Needed 60 times a year: the bottom rear member of a laboratory machine's cabinet frame, between two legs with inner faces 1,470 mm apart. Measured from its middle, a 40 mm post stands on it at x = -200 mm with a tapped 8 mm pad welded below for an M12 levelling foot, whose spindle rises 22 mm into it; 40 mm cross members meet its front at -200 and 300; M4 screws hold floor sheets on top at -678, -277, -117 and 678, and a cover on the rear at -680, -340, 0, 340 and 630; and M8 screws with 14 mm heads, at 575 and 695, draw a second frame to its rear, tightened from the cabinet's side. When the machine rolls on casters near its ends the foot hangs free, and the post then brings down up to 500 N.

Rolling is the worst case, because the middle foot no longer helps. 500 N at 535 mm from one leg and 935 mm from the other gives 500 x 535 x 935/1,470 = 170 N m. In 40 x 40 x 2 mm S235 tube, with the bottom wall opened for the foot, that is about 64 MPa, well under the steel's 235. The tube alone would sag 2 mm, which is harmless while rolling.

It is sawn, drilled in a jig, then welded and coated with the frame. The spindle enters through a 14 mm hole in the bottom wall.

The second frame's screws pass 9 mm holes in the rear wall. Opposite each, a 16 mm hole in the front wall lets the 14 mm head and its key in, so the screw clamps one wall and can't crush the tube. Nine 6 mm countersunk seats take flush M4 rivet nuts for floors and cover.

The part in CadQuery (millimetres):

```python
"""Rear sill."""

import cadquery as cq

CLEAR = {2: 2.2, 2.5: 2.9, 3: 3.4, 4: 4.5, 5: 5.5, 6: 6.6, 8: 9}
TUBE, TUBE_WALL, TUBE_R = 40, 2, 4
HALF = TUBE / 2
LEG_X = 755
POST_X = -200
SPAN_X = LEG_X - HALF
FLOOR_INSET = 55
FLOOR_X = {"left": (-733, -222), "right": (-172, 733)}
FLOOR_SCREW_X = {side: (a + FLOOR_INSET, b - FLOOR_INSET) for side, (a, b) in FLOOR_X.items()}
COVER_SCREW_X = (-680, -340, 0, 340, 630)
ACCESS_D, RIVET_NUT_D = 16, 6  # in the far wall of a tube, for the head of an M8 screw; seat of an M4 rivet nut
LINK_X = (575, 695)

# Each face's workplane looks out of the tube
TOP = cq.Workplane("XY", origin=(0, 0, HALF))
BOTTOM = cq.Workplane("YX", origin=(0, 0, -HALF))
BACK = cq.Workplane("ZX", origin=(0, HALF, 0))
FRONT = cq.Workplane("XZ", origin=(0, -HALF, 0))


def square_tube(length):
    inner = TUBE - 2 * TUBE_WALL
    bore = cq.Workplane("XY").box(length, inner, inner).edges("|X").fillet(TUBE_R - TUBE_WALL)
    return cq.Workplane("XY").box(length, TUBE, TUBE).edges("|X").fillet(TUBE_R).cut(bore)


def rivet_seats(body, face, points, d, depth):
    """Lightly countersunk, so that a rivet nut's head lies flush."""
    return body.copyWorkplane(face).pushPoints(points).cskHole(d, d + 1, 90, depth)


sill = square_tube(2 * SPAN_X)
sill = rivet_seats(sill, TOP, [(x, 0) for pair in FLOOR_SCREW_X.values() for x in pair], RIVET_NUT_D, TUBE_WALL)
sill = rivet_seats(sill, BACK, [(0, x) for x in COVER_SCREW_X], RIVET_NUT_D, TUBE_WALL)

# M8 through the wall of the tube; the head goes in through the far wall
sill = sill.copyWorkplane(BACK).pushPoints([(0, x) for x in LINK_X]).hole(CLEAR[8], TUBE_WALL)
sill = sill.copyWorkplane(FRONT).pushPoints([(x, 0) for x in LINK_X]).hole(ACCESS_D, TUBE_WALL)

sill = sill.copyWorkplane(BOTTOM).pushPoints([(0, POST_X)]).hole(14, TUBE_WALL)

result = sill
```
